In a sweeper, a fan draws dusty air up through two filter cartridges. This part forms the top and rear wall of their housing. The datum is the middle of the cartridges at deck level; x runs left, y to the rear.
- Together the cartridges measure 500 × 290 mm. A separate front wall and two end plates close the housing.
- M6 threads in the deck: x = −230, 0 and 230 at y = 164.5.
- Fan, 6.5 kg, on top: 110 mm inlet at x = 132. Its M6 screws are at (28.8, ±103.2) and (235.2, −103.2) and are reached only from above.
- Two M8 studs pass through the top at (−12, ±72.5). Springs round them, seated 206 mm up, must be held at 64.6 mm and push up with 190 N each.
- A lead with its plug passes at (−200, 0) through a grommet for a 20 mm hole.
- Damp dust; 300 a year.

Three sides of this housing would make a hat about 290 mm wide and 274 mm deep, too deep to bend as one piece on the brake. I therefore bend only the foot, rear wall and top from one sheet and leave the front wall to be welded on.

The springs fix the height. Their seats at 206 mm plus 64.6 mm put the underside of the top at 270.6 mm, so the part is 274 mm high. Sheet of 3.42 mm S235 carries the fan and some 380 N of spring force, and is thick enough for self-clinching nuts. Three 8.7 mm holes take these nuts, so the fan is screwed on from above.

The part is 501 mm long, just over the cartridges. The 26 mm foot turns outward, where a long driver reaches its three 6.6 mm holes. The studs have 11 mm holes, so they can move as the filters are shaken.

CAD program (CadQuery, mm):

```python
"""Filter hood. Rear wall and top; the front wall is welded on, since the whole hat is too deep for the brake."""

import math
import cadquery as cq


def polar(length, angle):
    return length * math.cos(math.radians(angle)), length * math.sin(math.radians(angle))


BUSH_D = 20
SHAKER_WAY = -200
T_SHEET = 3.42
CLEAR = {3: 3.4, 4: 4.5, 5: 5.5, 6: 6.6, 8: 9, 10: 11}  # clearance holes; tapped holes stand at the thread's diameter
FILTER_Y = 52
FILTER = (500, 290, 119)
CARTRIDGE_D = FILTER[1] / 2
BOX_HALF = 250.5
BOX_DEPTH = 291
BOX_H = 274
FOOT = 26
FAN_X = 132
FAN_BOLT_R = 146
FAN_INLET = 110
CLINCH_D = 8.7
SHAKER_STUDS = [(-12, side * CARTRIDGE_D / 2) for side in (1, -1)]

BOX_SCREWS = [(x, FILTER_Y + side * (BOX_DEPTH / 2 + 19)) for side in (1, -1) for x in (-230, 0, 230)]
FAN_SCREWS = [polar(FAN_BOLT_R, angle) for angle in (-45, 45, 135)]

bend_r = round(1.25 * T_SHEET)  # the inside radius of the bends
wall_in = BOX_DEPTH / 2
wall_out = wall_in + T_SHEET
foot_end = wall_in + T_SHEET / 2 + FOOT
top_end = -wall_out


def bend_edge(y, z):
    return cq.selectors.NearestToPointSelector((0, y, z))


# A foot and a wall of the filter's hood, and the top bent on from it
hood = (
    cq.Workplane("YZ")
    .polyline([
        (foot_end, 0),
        (wall_in, 0),
        (wall_in, BOX_H - T_SHEET),
        (top_end, BOX_H - T_SHEET),
        (top_end, BOX_H),
        (wall_out, BOX_H),
        (wall_out, T_SHEET),
        (foot_end, T_SHEET),
    ])
    .close()
    .extrude(BOX_HALF, both=True)
    .edges(bend_edge(wall_out, T_SHEET) + bend_edge(wall_in, BOX_H - T_SHEET))
    .fillet(bend_r)
    .edges(bend_edge(wall_in, 0) + bend_edge(wall_out, BOX_H))
    .fillet(bend_r + T_SHEET)
)

for points, d in (
    ([(x, y - FILTER_Y) for x, y in BOX_SCREWS[:3]], CLEAR[6]),
    ([(FAN_X, 0)], FAN_INLET),
    ([(FAN_X - x, -y) for x, y in FAN_SCREWS], CLINCH_D),
    ([(SHAKER_WAY, 0)], BUSH_D),
    (SHAKER_STUDS, 11),
):
    hood = hood.cut(cq.Workplane("XY").pushPoints(points).circle(d / 2).extrude(BOX_H))

result = hood
```
